The front of a robot's wrist must be closed around its turning tool flange. Zero is the end face of the wrist housing, z outward.

- The part clamps a bearing's outer ring, 100 mm across, whose face lies at −2 mm in a 100 mm bore.
- It holds a 75 × 90 × 8 mm shaft seal on the 75 mm flange, and keeps flying grit off the seal's lip.
- The housing has ten M4 threads on a 113 mm circle, every 30° except at 0° and 180°.
- Its outline has corners at (55, ±33), (28, ±64), (−28, ±64), (−60, ±30) and (−62, 0), rounded 8 mm (2 mm at the last). Nothing may stand beyond it.
- A tool as wide as the flange begins at 18 mm.
- The flange has a 3 mm zero mark on its side, toward −x when the joint stands at zero. This part needs a mark in line with it.
- The bearing sees 32 N m of tilt.
- 100 a year are needed.

Clamping decides the back of this cap and grit the front. It is milled from 6061 plate: spigot, seal seat and outline in one set-up, so that they are true to each other, then the outer face.

The 99.86 mm spigot is 2.2 mm long, 0.2 more than the bearing lies deep. The cap thus stands 0.2 mm off the housing and the screws load the bearing ring; sealant fills the gap. With the two gaps in the screw circle, 32 N m adds about 32 × 0.87 / (4 × 0.0565) = 123 N to a screw.

The plate is 11 mm thick: 1 mm behind the seal, 8 for the seal and a 2 mm lip in front of it. The lip's hole is 76 mm, which leaves 0.5 mm round the flange, so little flying grit hits the seal directly.

Screw heads are sunk 4.5 mm, and the outline follows the housing with a 1.5 mm chamfer.

The part in CadQuery (millimetres):

```python
"""Head cap. Here z = 0 is the back of its plate, which stands 0.2 mm off the housing's end face."""

import math
import cadquery as cq


def polar(r, angle):
    return r * math.cos(math.radians(angle)), r * math.sin(math.radians(angle))


CLEARANCE = {3: 3.4, 4: 4.5, 5: 5.5, 6: 6.6, 8: 9, 10: 11, 12: 13.5, 16: 17.5}
HEAD = {3: 5.5, 4: 7, 5: 8.5, 6: 10, 8: 13, 10: 16, 12: 18, 16: 24}  # ISO 4762
CAP_PLAY = 0.14  # off the diameter of the cap's spigot
LEAD = 0.5  # lead-in chamfer
NIP = 0.2  # left beside a clamped bearing ring, so that the screws load the ring
MARK_D, MARK_DEPTH = 3, 2  # two zero marks line up across each joint and give the encoder its turn count
WRIST_BEARING_OUTER = 100
WRIST_SEAL_BORE, WRIST_SEAL_OUTER = 75, 90
HEAD_SECTION = [(55, -33), (55, 33), (28, 64), (-28, 64), (-60, 30), (-62, 0), (-60, -30), (-28, -64), (28, -64)]
CORNER_R, TIP_R = 8, 2  # the tip is the corner at x = -62
CAP_T = 11
CAP_BOLT_D, CAP_BOLT_GRIP = 4, 6.5  # grip is what lies between head and tapped face
CAP_BOLT_POINTS = [polar(56.5, a) for a in range(0, 360, 30) if a % 180]
SHIELD_D, SHIELD_T = WRIST_SEAL_BORE + 1, 2  # a lip of the cap keeps the grit off the flange's seal
CAP_SPIGOT = 2 + NIP
COVER_CHAMFER = 1.5
CAP_MARKS = [(-52, 0)]

plate = (
    cq.Workplane("XY")
    .polyline(HEAD_SECTION)
    .close()
    .extrude(CAP_T)
    .edges("|Z and (not <X)")
    .fillet(CORNER_R)
    .edges("|Z and <X")
    .fillet(TIP_R)
    .faces(">Z")
    .edges()
    .chamfer(COVER_CHAMFER)
)
spigot = cq.Workplane("XY").circle((WRIST_BEARING_OUTER - CAP_PLAY) / 2).extrude(-CAP_SPIGOT)

# A bored seat with its lead-in
seat_r = WRIST_SEAL_OUTER / 2
seat = (
    cq.Workplane("XZ")
    .polyline([
        (0, CAP_T - SHIELD_T),
        (seat_r, CAP_T - SHIELD_T),
        (seat_r, LEAD - CAP_SPIGOT),
        (seat_r + LEAD, -CAP_SPIGOT),
        (0, -CAP_SPIGOT),
    ])
    .close()
    .revolve(360, (0, 0), (0, 1))
)
shield_bore = cq.Workplane("XY").circle(SHIELD_D / 2).extrude(CAP_T)

cap = (
    plate.union(spigot)
    .cut(seat)
    .cut(shield_bore)
    .copyWorkplane(cq.Workplane("XY", origin=(0, 0, CAP_T)))
    .pushPoints(CAP_BOLT_POINTS)
    .cboreHole(CLEARANCE[CAP_BOLT_D], HEAD[CAP_BOLT_D] + 0.5, CAP_T - CAP_BOLT_GRIP)
    .copyWorkplane(cq.Workplane("XY", origin=(0, 0, CAP_T)))
    .pushPoints(CAP_MARKS)
    .hole(MARK_D, MARK_DEPTH)
)

result = cap
```
